This is the moving table of an electric slide, and it also serves as the guide's outer rail. Measure x back from its front face, y from the centre, z from the ball plane.

Two rows of 3 mm balls run at y ±14.2, with a 0.6 mm retaining wire outside each at y ±16.1. Apart from the ball rows and the rubber seals at both ends, which wipe the channel and races, the fixed guide inside is 28.6 wide; it reaches z 3.6. Retracted, it spans x 2.2 to 84.8, and its M5 screw heads (8.5 mm) at x 22.5 and 64.5 must be reachable. The table moves 101 mm out and 1 mm back, always covering the guide. The body below reaches z -4.5.

Tooling bolts on at z 10: M5 at x 10, 80, 150, y ±11.5, with 4 mm pins at x 10 and 80. An end plate takes two M5 at y ±17.8, z 4.8. Payload is 12 kg, up to 18 N·m; about 65 N on one ball. Swarf is about. We make 1,200 a year.

Balls run directly on this part, so it is 420 stainless: milled from flat bar, induction hardened to 54 HRC along the races, ground, then nickel plated with the races masked.

Covering the guide at full travel takes 84.8 + 101 = 185.8 mm; the table is 190. The channel is 29 mm wide with its roof at z 4, which clears the guide by 0.4 mm above and 0.2 mm at the sides and leaves a 6 mm deck for the M5 threads. Tooling rests on two lands, 10 mm wide and 0.5 mm proud, so only these need grinding on top.

Each race has arcs of 1.56 mm radius, which touch the ball under 45°. A slot at its root, 1.2 mm wide, gives the wire room. The rear end has 0.8 mm lead-ins, because it goes over seals and balls first.

Four 11 mm holes, 42 mm apart, reach the guide's screws with the table at 0, 42 or 84 mm. One pin hole is round and the other is a slot, so pin spacing can vary.

Left open, the four 11 mm holes would let swarf fall onto the guide between its seals. So each takes a push-in plastic plug once the guide's screws are tight. A counterbore, 13 mm wide and 1 mm deep from the surface between the lands, stops the plug's head; it cuts 0.5 mm into the edge of each land. The plug is 5.5 mm long, so it ends flush with that surface and with the roof, and a screw in its blind M3 hole draws it out again. The M5 and pin holes go through too, so any that the tooling leaves open must also be plugged.

The part in build123d (millimetres):

```python
"""Table. Here x = 0 lies 2 behind its front face, and z = 0 lies 60 below the ball plane."""

from math import sqrt
from build123d import *

AXIS_Z = 27  # screw and motor above the base
LEAD_IN = 0.5
PITCH = {2.5: 0.45, 3: 0.5, 4: 0.7, 5: 0.8, 6: 1, 8: 1.25}
TAP_DRILL = {2.5: 2.05, 3: 2.5, 4: 3.3, 5: 4.2, 6: 5, 8: 6.8}
TABLE_X, TABLE_L, TABLE_W = -2, 190, 45  # at the origin stop the end plate is still 1 off the body: the bumper's travel
TABLE_Z, TABLE_TOP, TABLE_CHAMFER = 57, 70, 2
LAND_Y, LAND_H = (6, 16), 0.5
CHANNEL_W, ROOF_Z, ROOF_R = 29, 64, 1
SCORE_Z, SCORE_W, SCORE_DEPTH = 62, 0.8, 0.4
TABLE_THREADS = [(8 + 70 * k, y) for k in range(3) for y in (-11.5, 11.5)]  # M5
ACCESS_D, ACCESS_X = 11, [20.5 + 42 * k for k in range(4)]
PLUG_SEAT_D, PLUG_SEAT_DEPTH = 13, 1  # shoulders for the plugs that keep swarf out of the access holes; depth from between the lands
DOWEL_D, TABLE_DOWEL_X, TABLE_SLOT_X, TABLE_SLOT_L = 4, TABLE_THREADS[0][0], TABLE_THREADS[2][0], 6
TABLE_TAP = 10
TABLE_LEAD_IN = 0.8  # channel and races at the rear end, which goes over scrapers and balls first
PLATE_SCREWS = [(y, 64.8) for y in (-17.8, 17.8)]
BALL_D = 3
BALL_Z = 60
RACE_Y = 14.2
RACE_R = 0.52 * BALL_D  # gothic arches, touching each ball at four points under 45 degrees
PRELOAD = 0.002  # each table and block are gauged, and get the grade of balls that is so much too large for them
RACE_HOLLOW = 0.15  # each arc is ground so deep into the flank of a milled 90 degree vee
VEE = (BALL_D / 2 - RACE_HOLLOW) * sqrt(2)
WIRE_SLOT_W = 1.2
WIRE_SLOT_DEPTH = 1
FROM_TOP = (Align.CENTER, Align.CENTER, Align.MAX)


def axial(x, y=0, z=0, way=1):
    """Place for a piece whose own z runs along the product's x; y and z count from the screw axis."""
    return Plane((x, y, AXIS_Z + z), x_dir=(0, way, 0), z_dir=(way, 0, 0)).location


def drill_depth(size, depth):
    return round(depth + 1.6 * PITCH[size], 1)


def bore(d, depth):
    Cylinder(d / 2, depth, align=FROM_TOP, mode=Mode.SUBTRACT)


def lead_in(d, size=LEAD_IN):
    Cone(d / 2, d / 2 + size, size, align=FROM_TOP, mode=Mode.SUBTRACT)


def tapped(size, depth):
    bore(size, depth)
    bore(TAP_DRILL[size], drill_depth(size, depth))


def symmetric(half):
    """Sketch of an outline from the corners of its right half, bottom to top."""
    with BuildSketch() as outline:
        Polygon(*half, *[(-u, v) for u, v in reversed(half)], align=None)
    return outline.sketch


def races(z, relief_w, relief_depth):
    """Four arcs round each loaded ball row, two for the block and two for the table, with a relief at the roots."""
    offset = RACE_R - (BALL_D - PRELOAD) / 2
    with BuildSketch() as arches:
        Circle(BALL_D)
        for centre in PolarLocations(offset, 4, 45).locations:
            with Locations(centre):
                Circle(RACE_R, mode=Mode.INTERSECT)
        RegularPolygon(VEE, 4)
        Rectangle(BALL_D + 2 * relief_depth, relief_w)
    with BuildSketch(Plane.YZ) as both:
        with Locations((-RACE_Y, z), (RACE_Y, z)):
            add(arches.sketch)
    return both.sketch


side, deck = TABLE_W / 2, TABLE_TOP - LAND_H
with BuildPart() as table:
    with BuildSketch(Plane.YZ.offset(TABLE_X)):
        add(symmetric([(side, TABLE_Z), (side, deck - TABLE_CHAMFER), (side - TABLE_CHAMFER, deck), (LAND_Y[1], deck),
                       (LAND_Y[1], TABLE_TOP), (LAND_Y[0], TABLE_TOP), (LAND_Y[0], deck)]))
        with Locations((0, TABLE_Z)):
            RectangleRounded(CHANNEL_W, 2 * (ROOF_Z - TABLE_Z), ROOF_R, mode=Mode.SUBTRACT)
        with Locations((-side, SCORE_Z), (side, SCORE_Z)):
            Rectangle(2 * SCORE_DEPTH, SCORE_W, mode=Mode.SUBTRACT)
    extrude(amount=TABLE_L)
    mouth = table.edges().group_by(Axis.X)[-1].filter_by_position(Axis.Y, -CHANNEL_W / 2, CHANNEL_W / 2)
    chamfer(mouth.filter_by_position(Axis.Z, TABLE_Z, ROOF_Z), TABLE_LEAD_IN)
    extrude(races(BALL_Z, WIRE_SLOT_W, WIRE_SLOT_DEPTH), TABLE_L, both=True, mode=Mode.SUBTRACT)
    with Locations([axial(TABLE_X + TABLE_L, y, BALL_Z - AXIS_Z) for y in (-RACE_Y, RACE_Y)]):
        lead_in(BALL_D - 1, TABLE_LEAD_IN + 0.5)
    with BuildSketch(Plane.XY.offset(TABLE_TOP)):
        with Locations([(x, 0) for x in ACCESS_X]):
            Circle(ACCESS_D / 2)
        with Locations(TABLE_THREADS):
            Circle(5 / 2)
        with Locations((TABLE_DOWEL_X, 0)):
            Circle(DOWEL_D / 2)
        with Locations((TABLE_SLOT_X, 0)):
            SlotOverall(TABLE_SLOT_L, DOWEL_D)
    extrude(amount=ROOF_Z - TABLE_TOP, mode=Mode.SUBTRACT)
    with Locations([(x, 0, TABLE_TOP) for x in ACCESS_X]):
        bore(PLUG_SEAT_D, LAND_H + PLUG_SEAT_DEPTH)
    with Locations([axial(TABLE_X, y, z - AXIS_Z, -1) for y, z in PLATE_SCREWS]):
        tapped(5, TABLE_TAP)

result = table.part
```
